A drone's battery connector has to stand in free air beside a landing leg, where a gloved hand can push the mating half on and pull it off. Design its holder.

The leg is a plain 20 mm tube with no holes to spare; its axis is the datum. The connector's axis crosses at a right angle, 35 mm to the side. Its body is 36 mm along the leg, 18 mm across it and 46 mm long. A flange runs all round it, its middle 14 mm from the back, 3 mm thick and standing out by 1.5 mm. Cables leave at the back.

Allow for 100 N when plugging and unplugging. Expect mud and washing. The connector wears out and must be replaceable. If you use two pieces, make them alike; that would be 3,000 a year.

The connector's flange is the natural thing to hold. I trap it between two halves that also clamp the leg, so the same screws do both jobs and the connector comes out when they are undone. The halves are alike: one is turned over to face the other.

Each half has a recess 1.3 mm deep for the flange and a window for the body, with a collar that supports the body to 7 mm from the joint plane. On the leg it is 28 mm long with a 2.2 mm wall.

Pulling with 100 N at 35 mm twists the clip with 3.5 N·m. Only friction resists this, so four M3 screws stand close to the leg, 17.5 mm to each side. A 0.3 mm gap in each half lets them grip. Whether it slips is to be tested.

Glass-filled PA6 is stiff, insulates and doesn't rust. Drafted walls and a tapered window let it leave a simple mould.

CAD program (CadQuery, mm):

```python
"""Plug clip. Half of it, on +x, with z along the leg."""

import math

import cadquery as cq

DRAFT = 1.5
LEG_D = 20
TEE_WALL = 2.2
TEE_GAP = 0.3
TEE_BOSS = 3.7
PLUG_Y = 35
QS10 = (36, 18, 46)
PLUG_FLANGE = (1.5, 3, 14)
CLIP_L, CLIP_DEPTH, CLIP_PLAY = 28, 7, 0.15
CLIP_SCREWS = [(y, z) for y in (-17.5, 17.5) for z in (-8, 8)]
CLEAR = {3: 3.4, 4: 4.5}


def clip_room():
    """What the leg and the plug's flange take in half a clip."""
    rim, thick, _ = PLUG_FLANGE
    leg = cq.Workplane("XY").cylinder(CLIP_L + 4, LEG_D / 2)
    flange = cq.Workplane("XY", origin=(0, PLUG_Y, 0)).box(
        thick + 0.2, QS10[1] + 2 * (rim + CLIP_PLAY), QS10[0] + 2 * (rim + CLIP_PLAY)
    )
    return leg.union(flange)


(width, depth, _), rim = QS10, PLUG_FLANGE[0] + CLIP_PLAY + TEE_WALL

saddle = (
    cq.Workplane("YZ", origin=(TEE_GAP, 0, 0))
    .rect(2 * LEG_D, CLIP_L)
    .extrude(LEG_D, taper=DRAFT)
)
clip = cq.Workplane("XY").cylinder(CLIP_L + 2, LEG_D / 2 + TEE_WALL).intersect(saddle)

y0 = CLIP_SCREWS[0][0] - 4
y1, y2 = PLUG_Y - depth / 2 - rim, PLUG_Y + depth / 2 + rim
z1, z2 = (CLIP_L - 3) / 2, width / 2 + rim
web = (
    cq.Sketch()
    .polygon(
        [
            (y0, -z1),
            (y1, -z1),
            (y1, -z2),
            (y2, -z2),
            (y2, z2),
            (y1, z2),
            (y1, z1),
            (y0, z1),
            (y0, -z1),
        ]
    )
    .vertices()
    .fillet(3)
)
clip = clip.union(
    cq.Workplane("YZ", origin=(TEE_GAP, 0, 0))
    .placeSketch(web)
    .extrude(TEE_BOSS - TEE_GAP, taper=3)
)

collar = (
    cq.Sketch()
    .rect(depth + 2 * TEE_WALL, width + 2 * TEE_WALL)
    .vertices()
    .fillet(TEE_WALL)
)
clip = clip.union(
    cq.Workplane("YZ", origin=(TEE_BOSS, PLUG_Y, 0))
    .placeSketch(collar)
    .extrude(CLIP_DEPTH - TEE_BOSS, taper=DRAFT)
)

# The pocket and the screw holes widen by 1 degree away from the joint,
# so they are drawn at their wide end and extruded back to it.
widen = CLIP_DEPTH * math.tan(math.radians(1))
pocket = (
    cq.Workplane("ZY", origin=(TEE_GAP + CLIP_DEPTH, PLUG_Y, 0))
    .rect(width + CLIP_PLAY + 2 * widen, depth + CLIP_PLAY + 2 * widen)
    .extrude(CLIP_DEPTH, taper=1)
)
screws = (
    cq.Workplane("ZY", origin=(TEE_GAP + CLIP_DEPTH, 0, 0))
    .pushPoints([(z, y) for y, z in CLIP_SCREWS])
    .circle(CLEAR[3] / 2 + widen)
    .extrude(CLIP_DEPTH, taper=1)
)

result = clip.cut(pocket).cut(screws).cut(clip_room())
```
